Design the removable bin for the right-hand side of a waste robot, 200 a year. It must hold 75 litres and 15 kg in a refuse bag, and be carried by two hands, front and rear. It stands in a bay 324 mm wide and 395 mm deep with a slightly bowed front. The bow has a radius of 2788.5 mm and its crown lies 7.5 mm beyond the bay's inner side, so the front falls back by about 20 mm at the outer side. The bay's corners have radii of 49.5 mm at the front inner one, then 83.5, 81.5 and 76.5 mm going round by the outer side, and its floor edge is rounded by 5 mm. Measured from the bin's underside, a cover ring leaves 778.7 mm of height. Four catches in this ring grip the bag at 759.5 mm, and their points reach 1.2 mm inside the line of the bin's outer face. A steel disc is screwed to the rear face with an M4 screw, 391 mm up and 111 mm from the inner side. The bin is washed often and gets knocked.

A deep, tough, washable tub in small numbers suits rotational moulding in HDPE, with a 3 mm wall. It is moulded closed, then sawn open and routed.

The outline is 321 x 389 mm, which leaves 1.5 mm a side in the bay and 3 mm more at the back. At 778 mm tall it holds about 88 litres. The foot's 12 mm radius clears the bay's 5 mm one.

Near the top a neck 2 mm deep runs round the bin, under a bead that stands 1 mm out. The catches snap past the bead and pinch the bag under it. The bead's upper side slopes gently so that the ring pushes on easily; its underside stands at 45 degrees to hold.

Hand holes of 90 x 30 mm go through the front and rear walls, centred 704 mm up. With 15 kg and the bin's own 3.1 kg each bears 89 N on a 3 mm edge with 74 mm of straight length, only 0.4 MPa. Square edges would bite into the fingers at that load, so the holes are routed with a 1 mm round on both sides of the wall. The fingers lie on the rounds too, so the whole 3 mm still bears. A 4.5 mm hole takes the disc's screw.

The model, in build123d:

```python
"""Orange bin. It stands on z = 0 with its front to -y; x and y run from the robot's middle, so its inner side lies at x = 9.
TRAY_Z (the underside of the tray that forms the bay), HAND_HOLE_Z and LINER_SCREW_Z are heights from the floor."""

import math
from functools import cache
from build123d import *

BASE_W = 476
BASE_BOW = 2800
TRAY_Z = 216
TRAY_WALL = 2.5
BIN_X, BIN_Y = (9, 330), (-225, 164)
BIN_CORNERS = (48, 82, 80, 75)  # front inner, front outer, rear outer, rear inner
BIN_H, BIN_WALL, BIN_FOOT_R = 778, 3, 12
TRAY_SPARE = 0.25  # the formed tray comes out so much thicker
BIN_Z = TRAY_Z + TRAY_WALL + TRAY_SPARE
HAND_HOLE, HAND_HOLE_R, HAND_HOLE_Z = (90, 30), 8, 923
HAND_HOLE_EDGE_R = 1  # on both sides of the wall, for the fingers
BEAD_Z, BEAD_OUT, BEAD_CREST, BEAD_LEAD = 762, 1, 4, 20  # a bead round the bin, hidden by the ring, with a lead-in of 20 degrees
NECK_IN, NECK_H = 2, 6  # a neck under the bead takes the ring's barbs
LINER_SCREW_Z = (280, 610, 930)
UPRIGHT_X = 120


def plan(xs, ys, corners, bows=(0, 0, 0, 0), inset=0):
    """A round-cornered outline. Corners run anticlockwise from the front left; bows are the radii of the front, right, rear and left sides, 0 for a straight one."""
    x0, x1, y0, y1 = xs[0] + inset, xs[1] - inset, ys[0] + inset, ys[1] - inset
    spare = [20 if bow else 0 for bow in bows]
    with BuildSketch(mode=Mode.PRIVATE) as outline:
        with Locations((x0 - spare[3], y0 - spare[0])):
            Rectangle(x1 - x0 + spare[1] + spare[3], y1 - y0 + spare[0] + spare[2], align=(Align.MIN, Align.MIN))
        for bow, centre in zip(bows, ((0, ys[0] + bows[0]), (xs[1] - bows[1], 0), (0, ys[1] - bows[2]), (xs[0] + bows[3], 0))):
            if bow:
                with Locations(Location(centre, 45)):
                    Circle(bow - inset, mode=Mode.INTERSECT)
        for corner, radius in zip(((x0, y0), (x1, y0), (x1, y1), (x0, y1)), corners):
            fillet(outline.vertices().sort_by_distance(corner)[0], radius - inset)
    return outline.sketch


def bin_plan(inset=0, deeper=0):
    return plan(BIN_X, (BIN_Y[0], BIN_Y[1] + deeper), BIN_CORNERS, (BASE_BOW - BASE_W / 2 - BIN_Y[0], 0, 0, 0), inset)


def rise(run, degrees):
    return run * math.tan(math.radians(degrees))


def at_height(z, sketch):
    return Pos(0, 0, z) * sketch


def bead_profile(wall=0):
    """The corners (out from the bin's face, height) of neck and bead, from below; with a wall, of their inside."""
    neck, crest = BEAD_Z - BEAD_OUT - NECK_IN, BEAD_Z + BEAD_CREST
    steep, gentle = rise(wall, 45 / 2), rise(wall, BEAD_LEAD / 2)
    corners = [(0, neck - NECK_H - NECK_IN - steep), (-NECK_IN, neck - NECK_H - steep), (-NECK_IN, neck + steep),
               (BEAD_OUT, BEAD_Z + steep), (BEAD_OUT, crest - gentle), (0, crest + rise(BEAD_OUT, 90 - BEAD_LEAD) - gentle)]
    return [(out - wall, z) for out, z in corners]


def bin_body(wall=0, above=0):
    levels = [(-wall, wall), *bead_profile(wall), (-wall, BIN_H + above)]
    with BuildPart(mode=Mode.PRIVATE) as body:
        for (out0, z0), (out1, z1) in zip(levels, levels[1:]):
            extrude(at_height(z0, bin_plan(-out0)), z1 - z0, taper=math.degrees(math.atan2(out0 - out1, z1 - z0)))
        fillet(body.edges().group_by(Axis.Z)[0], BIN_FOOT_R - wall)
    return body.part


def hand_hole():
    with BuildSketch(mode=Mode.PRIVATE) as hole:
        with Locations((sum(BIN_X) / 2, HAND_HOLE_Z - BIN_Z)):
            RectangleRounded(*HAND_HOLE, HAND_HOLE_R)
    return Plane.XZ * hole.sketch


STRIKER_AT = (UPRIGHT_X, BIN_Y[1], LINER_SCREW_Z[1] - BIN_Z)


@cache
def make_orange_bin():
    with BuildPart() as right:
        add(bin_body())
        add(bin_body(BIN_WALL, 1), mode=Mode.SUBTRACT)
        extrude(hand_hole(), BASE_W, both=True, mode=Mode.SUBTRACT)
        middle = HAND_HOLE_Z - BIN_Z  # the edges near this height are the holes'; those that run through the wall stay as they are
        fillet([e for e in right.edges() if abs(e.center().Z - middle) < HAND_HOLE[1] and abs((e % 0.5).Y) < 0.5], HAND_HOLE_EDGE_R)
        with Locations(Location(STRIKER_AT, (-90, 0, 0))):
            Hole(4.5 / 2, 2 * BIN_WALL)
    return right.part


result = make_orange_bin()
```
